Five terminals per socket each need a spring to hold one wire, 0.5 to 2.5 mm², solid or stranded (up to 2.3 mm across), against a brass bar. Measure u along the terminal face and v inward from it.

- Bar: u 6.0 to 6.8. It starts at v 2.9, is 2.4 mm wide to v 5.4, then 4.4 mm. A rib across its far face at v 7.2, 0.25 mm high, bites into the wire.
- Wire: enters along v at u 8.0, through a 2.6 mm throat that ends at v 2.9.
- Screwdriver: enters along v at u 0.15 to 3.15 and must open the clamp.
- Pocket: 4.6 mm wide, from u 0.25 to 11.3. Its floor is at v 13.9 up to u 6.4, and shallower beyond.
- A fixed post, 1.3 mm thick and 6.4 mm long in v, is centred on u 3.3, v 9.5. It can limit the travel.

The clamping force must not rest on plastic, which creeps at 70 °C. A 2.5 mm² wire has to bear a 50 N pull. Yearly need: 2.5 million.

To keep the force off the plastic, the spring closes on the bar itself. One leg rests along the bar; the other crosses it with a window that hooks over the bar's end. The window's edge draws the wire against the bar's far face.

It is punched and formed from 301 strip in its hardest spring temper (1.4310 +C1900), 0.45 x 4.4 mm. Ordinary full-hard 301 would take a set, as a 2.5 mm² wire stresses the legs to some 1,300 MPa where they have narrowed to 2.2 mm, and the loop to little less. The loop goes round the post, with an inner radius of about 1.9 mm, four thicknesses. Both legs narrow to 2.2 mm away from the loop, so they bend with it. The resting leg is arched about 0.3 mm off the bar, so it flexes too. The program draws the spring as fitted; it must be formed with its loop 2.5° wider, which preloads the window's edge by some 0.3 mm.

The window is 2.6 mm wide and passes both the 2.4 mm bar end and the spring's own 2.2 mm tongue. Past the window the leg tapers to 1.4 mm and covers most of the throat when empty.

Grip at 50 N depends on a sharp window edge and on the bar's rib, and must be tested.

CAD program (CadQuery, mm):

```python
"""Clamp spring. A blade behind its back opens the window; let go, the window's edge draws the wire against the bar.

It presses solid wire of 0.5, 1.5 and 2.5 mm2 with 9, 14 and 19 N. Both legs taper from the loop,
so that they share its bending evenly. Drawn as fitted: the free loop stands 2.5 degrees wider."""

from math import atan2, cos, degrees, radians, sin, tan
import cadquery as cq

PLAY = 0.1
NOSE_V = 2.8
BAR_T = 0.8
BAR_U = 6.4
TIP_W = 2.4
TIP_V = NOSE_V + PLAY
SHOULDER_V = 5.4
SPRING_T, SPRING_W, SPRING_R, TONGUE_W = 0.45, 4.4, 2.1, 2.2
SPRING_LEAN = 10.5
BITE = 0.05  # resting leg and window edge stand closer than the bar is thick
REST_U, WINDOW_V, LOOP_V = BAR_U - (BAR_T + SPRING_T) / 2 + BITE, 3.7, 11.2
ARCH = 0.35  # the resting leg stands off the bar between tongue and loop, and flexes too
WAISTS = [[(v, SPRING_W / 2), (v + 1, TONGUE_W / 2), (8.8, TONGUE_W / 2), (13.3, SPRING_W / 2)]
          for v in (4.4, 6.4)]  # v and half width along the resting leg and the back
WINDOW_U, WINDOW_L, WINDOW_W = BAR_U + BAR_T / 2 - BITE, 4.3, TIP_W + 2 * PLAY
SHUTTER_U, SHUTTER_L, SHUTTER_W = 8.8, 1.4, 1.4  # the window leg's tapered end shuts the wire's throat


def at(centre, radius, angle):
    """The point at that angle on a circle."""
    return (centre[0] + radius * cos(radians(angle)), centre[1] + radius * sin(radians(angle)))


def bend(centre, radius, start, end):
    """Middle and end point of an arc."""
    return at(centre, radius, (start + end) / 2), at(centre, radius, end)


# leans of the resting leg below and above its shoulder
low = degrees(atan2(ARCH, WINDOW_V - SHOULDER_V)) if SHOULDER_V < WINDOW_V else degrees(atan2(ARCH, SHOULDER_V - WINDOW_V))
high = degrees(atan2(ARCH - BITE, LOOP_V - SHOULDER_V))
back = 180 - SPRING_LEAN
inner, outer = SPRING_R - SPRING_T / 2, SPRING_R + SPRING_T / 2

# centres of the bends
heel = (REST_U - SPRING_R, WINDOW_V - SPRING_R * tan(radians(low / 2)))
setback = SPRING_R * tan(radians((low + high) / 2))
shoulder = at((REST_U - ARCH + setback * sin(radians(high)), SHOULDER_V + setback * cos(radians(high))), SPRING_R, -high)
loop = at((REST_U - BITE, LOOP_V), SPRING_R, 180 - high)
knee_v = WINDOW_V + SPRING_R
knee = (loop[0] - (loop[1] - knee_v) * tan(radians(SPRING_LEAN)), knee_v)

# resting leg above the shoulder, loop, back, and the window leg across the bar's tip
spring = (
    cq.Workplane("XY")
    .moveTo(*at(shoulder, inner, 180 - high))
    .lineTo(*at(loop, outer, -high))
    .threePointArc(*bend(loop, outer, -high, back))
    .lineTo(*at(knee, outer, back))
    .threePointArc(*bend(knee, outer, back, 270))
    .lineTo(SHUTTER_U, WINDOW_V - SPRING_T / 2)
    .lineTo(SHUTTER_U, WINDOW_V + SPRING_T / 2)
    .lineTo(*at(knee, inner, 270))
    .threePointArc(*bend(knee, inner, 270, back))
    .lineTo(*at(loop, inner, back))
    .threePointArc(*bend(loop, inner, back, -high))
    .lineTo(*at(shoulder, outer, 180 - high))
    .close()
    .extrude(SPRING_W / 2, both=True)
)

# shutter and window
window_plane = cq.Workplane("XZ", origin=(0, WINDOW_V, 0))
shutter = (
    window_plane
    .polyline([(SHUTTER_U, SHUTTER_W / 2), (SHUTTER_U, SPRING_W / 2), (SHUTTER_U - SHUTTER_L, SPRING_W / 2)])
    .close()
    .extrude(SPRING_T, both=True)
)
window = (
    window_plane
    .center(WINDOW_U - WINDOW_L / 2, 0)
    .rect(WINDOW_L, WINDOW_W)
    .extrude(SPRING_T, both=True)
)
spring = spring.cut(shutter).cut(shutter.mirror("XY")).cut(window)

for waist, way in zip(WAISTS, (1, -1)):
    side = (
        cq.Workplane("YZ", origin=(REST_U - SPRING_R, 0, 0))
        .polyline(waist)
        .close()
        .extrude(way * 2 * SPRING_R)
    )
    spring = spring.cut(side).cut(side.mirror("XY"))

# the tongue passes the window
tongue = (
    cq.Workplane("XY")
    .moveTo(REST_U + SPRING_T / 2, TIP_V)
    .lineTo(*at(heel, outer, 0))
    .threePointArc(*bend(heel, outer, 0, low))
    .lineTo(*at(shoulder, inner, 180 + low))
    .threePointArc(*bend(shoulder, inner, 180 + low, 180 - high))
    .lineTo(*at(shoulder, outer, 180 - high))
    .threePointArc(*bend(shoulder, outer, 180 - high, 180 + low))
    .lineTo(*at(heel, inner, low))
    .threePointArc(*bend(heel, inner, low, 0))
    .lineTo(REST_U - SPRING_T / 2, TIP_V)
    .close()
    .extrude(TONGUE_W / 2, both=True)
)

result = spring.union(tongue)
```
